- The heated aluminium plate of a soldering table stands on 21 M12 studs. One of these parts on each stud rests on a steel lug, sets the plate's height and slides as the plate grows, by up to 6.1 mm.
- Datum: the lug's upper face. The lug is 7.94 mm thick, with a slot 30 mm wide, or 20.5 mm where it guides. On it lies a mica washer, 20.2 x 50 x 3 mm, which is glued to this part before the plate is lowered.
- Below the lug, a washer of 13.5 x 44 x 4 mm and an M12 nut lock the part. The lug must keep 2 mm of vertical play, as it is painted and may be welded askew.
- The plate is lowered with these parts fitted, through 64 mm holes in a pan 21.7 mm above the datum. Height is then set from the side, below the pan.
- Mean load: (420 + 500 kg) x 9.81 / 21 = 430 N. The plate reaches 200 °C.
- 420 a year.

Levelling, bearing and sliding all happen round one stud, so a single turned part does all three. I use 303 because it cuts and taps freely, and conducts about a third as much heat to the lug as plain steel. It stays unpainted, which keeps thread and shank to size.

- **Shank:** 20 mm across, which leaves 0.25 mm a side in the guiding slots. Its length is 7.94 + 3 + 2 = 12.94 mm: the nut tightens against its end and not on the lug, so the plate can still slide.
- **Chamfer:** 2 mm at the tip, to find the slots when all 21 come down together.
- **Flange:** 50 mm across, to cover the mica washer and still pass the 64 mm holes. At 10 mm high it ends 8.7 mm below the pan.
- **Adjustment:** the M12 thread runs right through and lifts 1.75 mm a turn. Six holes, 5 mm wide and 8 mm deep, take a pin spanner from the side; one hole's step is 0.29 mm of height.

The part in build123d (millimetres):

```python
"""Slide sleeve. Turned on its stud by a pin spanner, it levels the plate. The keeper nut locks it, and leaves the lug free between the washers.
z = 0 is the flange's underside, which lies on the mica washer, 3 mm above the lug's upper face."""

from build123d import *

ON = (Align.CENTER, Align.CENTER, Align.MIN)
UNDER = (Align.CENTER, Align.CENTER, Align.MAX)
LUG_T = 7.94
MICA = (20.2, 50, 3)
SLEEVE_D = 20
SLEEVE_CHAMFER = 2
SLEEVE_FLANGE = (50, 10)
TOMMY_HOLE = (5, 8)
TOMMY_HOLES = 6
LUG_PLAY = 2  # between the washers: a thick, painted lug that is welded a little askew still slides
SLEEVE_L = LUG_T + MICA[2] + LUG_PLAY

with BuildPart() as sleeve:
    Cylinder(SLEEVE_D / 2, SLEEVE_L, align=UNDER)
    chamfer(sleeve.edges().sort_by(Axis.Z)[0], SLEEVE_CHAMFER)
    Cylinder(SLEEVE_FLANGE[0] / 2, SLEEVE_FLANGE[1], align=ON)
    Hole(6)
    with PolarLocations(SLEEVE_FLANGE[0] / 2, TOMMY_HOLES), Locations(Plane.YZ.shift_origin((0, 0, SLEEVE_FLANGE[1] / 2))):
        Hole(TOMMY_HOLE[0] / 2, TOMMY_HOLE[1])

result = sleeve.part
```
